In the tower of a driverless tow tractor, a plate full of electronics hangs on rubber mounts. This bar holds two of its four mounts.

Requirements, measured from the middle between two upright posts:

- The posts are of 40 mm square steel tube, and their facing sides are 634 mm apart. The bar joins them.
- The mounts sit 262 mm to either side, on the bar's rear face. Each is 25 mm across and has an M6 stud 8 mm long, which must not stand out in front.
- The rear face lies 8 mm ahead of the posts' rear sides, with 30 mm of room in front of it.
- The loaded plate weighs 12 kg and shakes at up to 3 g.
- 400 a year.

Strength hardly matters here. At 3 g each mount pulls with 88 N, only 55 mm from a post, which gives about 9 MPa beside the hole. The stud decides the thickness: 10 mm takes all 8 mm of its thread and hides its end, so no nut is needed in front, where nobody could hold one.

The height is 40 mm, which leaves 7.5 mm of flat face above and below each mount. The blank is 634 mm long and fits between the posts, where it is welded and also keeps them at their distance.

S235 plate, laser-cut, with two tapped M6 holes, is all it takes. It has no folds, and it is the same either way up and either way round.

CAD program (build123d, mm):

```python
"""Tower bar."""

from build123d import *

def corners(a, b, centre=(0, 0)):
    return [(centre[0] + i * a, centre[1] + j * b) for i in (1, -1) for j in (1, -1)]


def pair(a, b=0):
    return [(a, b), (-a, b)]


HOOP_X = 372
HOOP_T = 70
HOOP_MID_X = HOOP_X - HOOP_T / 2
PLATE_T = 10
POST = 40
BAR_ZS = (692, 1112)
RACK_SCREWS = corners(262, (BAR_ZS[1] - BAR_ZS[0]) / 2)


def shifted(points, by):
    return [(x + by[0], y + by[1]) for x, y in points]


def holes(points, diameter, at=(0, 0)):
    with Locations(*shifted(points, at)):
        Circle(diameter / 2, mode=Mode.SUBTRACT)


with BuildPart() as bar:
    with BuildSketch(Plane.XZ):
        Rectangle(2 * HOOP_MID_X - POST, POST)
        holes(pair(RACK_SCREWS[0][0]), 6)
    extrude(amount=PLATE_T)

result = bar.part
```
